This member carries a vacuum gripper under a robot and distributes its air at up to 7 bar. Datum: its centre, X lengthwise; mm.

- **Robot, above:** two rows of M5 bolts at Y ±20, spaced 60 to 160 along X. Each carries about 100 N.
- **Gripper housing, below:** M6 screws at (±77, ±20); 4 mm dowels, standing 4 mm out, at (±54, -27.5).
- **Ends:** 80 x 40 plates, each with two M10 screws at Y ±20, a 14 mm O-ring round each screw to seal its bore, and a 24 mm O-ring round a central air way.
- **Sides, at mid-height:** a port block at X 0 on each, with a 14.8 mm spigot 11.5 long and M4 screws at X ±18.5. M6 tube sockets, 9.4 mm across, at X ±54 on the +Y side and ±77 on the other.

The +Y side is the supply. The other side is a separate release line and must not connect with it. Length is limited to 240. 500 a year.

Bolt spacing changes from robot to robot, and air has to reach both sides, so a catalogue air profile in 6063-T6 does most of the work. It is 80 x 40 mm with 8 mm T-slots at 40 mm centres, where the M5 and M6 nuts slide. Sawn to 216 mm, it takes every spacing asked.

The profile has an 18 mm centre channel and two 8.5 mm core bores. At 7 bar the channel's 4 mm wall sees 0.7 x 9 / 4 = 1.6 MPa. The core bores are tapped M10 at their ends for the end plates' screws.

Drilling depth keeps the two lines apart. On the supply side a 5.5 mm hole goes 32 mm deep, through one core bore and into the channel. On the other side it stops at 20 mm, in the second core bore.

The port blocks and tube sockets seal on spot faces 0.2 mm below the slot's floor, so their seals meet machined metal. The dowels have slip holes in a lower slot's lip. The beam is clear anodised.

CAD program (CadQuery, mm):

```python
"""Beam. The inlet feeds one core bore and the centre channel; the other core bore is the blow-off line."""

import math
import cadquery as cq

M6_D = 6
M10_D, M10_DRILL = 10, 8.5
DRILL_POINT = 118
DOWEL_D = 4
DOWEL_SLIP = 4.05
SLIP_DEPTH = 4.5
DOWEL_DEPTH = 5
EJECTOR_X = 54
SUPPLY_Y = 93
SUPPLY_PORTS = [(i * EJECTOR_X, SUPPLY_Y) for i in (1, -1)]
BLOW_PORTS = [(i * 77, -76) for i in (1, -1)]
BEAM_L, BEAM_W, BEAM_H, BEAM_R, SLOT_PITCH = 216, 80, 40, 2, 40
SLOT_W, LIP_T, LIP_R, SLOT_DEPTH, SLOT_ROOM, SLOT_FLOOR = 8, 5, 1, 11.5, 17, 11.5
BAND_W, BAND_DEPTH = 14, 0.4
CHANNEL_D, CHANNEL_LAND, CHANNEL_VOID = 18, 26, (18.4, 34.8)  # the centre air channel, its sealing land, and the voids above and below
VOID_SIZE, VOID_AT = 7, 14.3
SEAT_DEPTH, SPIGOT_SEAT_D, SOCKET_SEAT_D, AIR_D, CORE_TAP = 11.7, 15, 10, 5.5, 22
BEAM_DOWELS = [(i * EJECTOR_X, -27.5) for i in (1, -1)]  # in the lip of a lower slot


def point(d, angle=DRILL_POINT):
    """Height of the cone that a drill leaves."""
    return d / 2 / math.tan(math.radians(angle / 2))


def beam_end():
    """The section's workplane at the low end of the beam."""
    return cq.Workplane("YZ", origin=(-BEAM_L / 2, 0, 0))


def slot_places():
    """The mouths of the six slots in the beam's section, each with its turn about X."""
    return ([(i * SLOT_PITCH / 2, j * BEAM_H / 2, 90 - 90 * j) for i in (1, -1) for j in (1, -1)]
            + [(i * BEAM_W / 2, 0, -90 * i) for i in (1, -1)])


def at_mouth(edge):
    """True for a slot's edges on the outside of the beam, but not for the beam's own corners."""
    c = edge.Center()
    return (abs(c.y) > BEAM_W / 2 - 0.01) != (abs(c.z) > BEAM_H / 2 - 0.01)


def beam_bar():
    bevel = (SLOT_ROOM - SLOT_FLOOR) / 2
    half = [(SLOT_W / 2, 0), (SLOT_W / 2, -LIP_T), (SLOT_ROOM / 2, -LIP_T), (SLOT_ROOM / 2, bevel - SLOT_DEPTH), (SLOT_FLOOR / 2, -SLOT_DEPTH)]
    slot = (
        beam_end()
        .polyline(half[::-1] + [(-x, y) for x, y in half])
        .close()
        .extrude(BEAM_L)
        .edges("|X")
        .filter(lambda e: e.Center().z < -LIP_T / 2)
        .fillet(LIP_R / 2)
    )
    channel = (
        beam_end()
        .rect(*CHANNEL_VOID)
        .extrude(BEAM_L)
        .cut(beam_end().circle(CHANNEL_LAND / 2).extrude(BEAM_L))
        .edges("|X")
        .fillet(1)
    )
    voids = (
        beam_end()
        .rarray(SLOT_PITCH + 2 * VOID_AT, 2 * VOID_AT, 2, 2)
        .rect(VOID_SIZE, VOID_SIZE)
        .extrude(BEAM_L)
        .edges("|X")
        .fillet(1)
    )
    bands = beam_end().pushPoints([(0, BEAM_H / 2), (0, -BEAM_H / 2)]).rect(BAND_W, 2 * BAND_DEPTH).extrude(BEAM_L)

    bar = cq.Workplane("XY").box(BEAM_L, BEAM_W, BEAM_H)
    for y, z, angle in slot_places():
        bar = bar.cut(slot.rotate((0, 0, 0), (1, 0, 0), angle).translate((0, y, z)))
    bar = bar.edges("|X").filter(at_mouth).fillet(LIP_R)
    bar = bar.edges("|X and (<Y or >Y) and (<Z or >Z)").fillet(BEAM_R)
    return (
        bar.cut(bands)
        .cut(channel)
        .cut(beam_end().circle(CHANNEL_D / 2).extrude(BEAM_L))
        .cut(beam_end().pushPoints(CORES).circle(M10_DRILL / 2).extrude(BEAM_L))
        .cut(voids)
    )


CORES = [(i * SLOT_PITCH / 2, 0) for i in (1, -1)]
CORE_DEPTH = (BEAM_W - SLOT_PITCH) / 2
FEED_DEPTH = (BEAM_W - CHANNEL_D) / 2 + 1

# A dowel has room to spare in its slip hole.
drill_d = DOWEL_D - 0.2
dowel_seat = (
    cq.Workplane("XZ")
    .polyline([
        (0, 0),
        (DOWEL_SLIP / 2, 0),
        (DOWEL_SLIP / 2, SLIP_DEPTH),
        (drill_d / 2, SLIP_DEPTH),
        (drill_d / 2, DOWEL_DEPTH),
        (0, DOWEL_DEPTH + point(drill_d)),
    ])
    .close()
    .revolve(360, (0, 0), (0, 1))
)

beam = beam_bar()
for i in (1, -1):
    beam = beam.cut(
        cq.Workplane("YZ", origin=(i * BEAM_L / 2, 0, 0)).pushPoints(CORES).circle(M10_D / 2).extrude(CORE_TAP, both=True)
    )
for side, depth, taps in ((1, FEED_DEPTH, SUPPLY_PORTS), (-1, CORE_DEPTH, BLOW_PORTS)):
    face = cq.Workplane(cq.Plane(origin=(0, side * BEAM_W / 2, 0), xDir=(1, 0, 0), normal=(0, side, 0)))
    beam = beam.copyWorkplane(face).pushPoints([(0, 0)]).cboreHole(AIR_D, SPIGOT_SEAT_D, SEAT_DEPTH, depth)
    beam = (
        beam.copyWorkplane(face)
        .pushPoints([(x, 0) for x, _ in taps])
        .cboreHole(M6_D, SOCKET_SEAT_D, SEAT_DEPTH, CORE_DEPTH - 1)
    )
for x, y in BEAM_DOWELS:
    beam = beam.cut(dowel_seat.translate((x, y, -BEAM_H / 2)))

result = beam
```
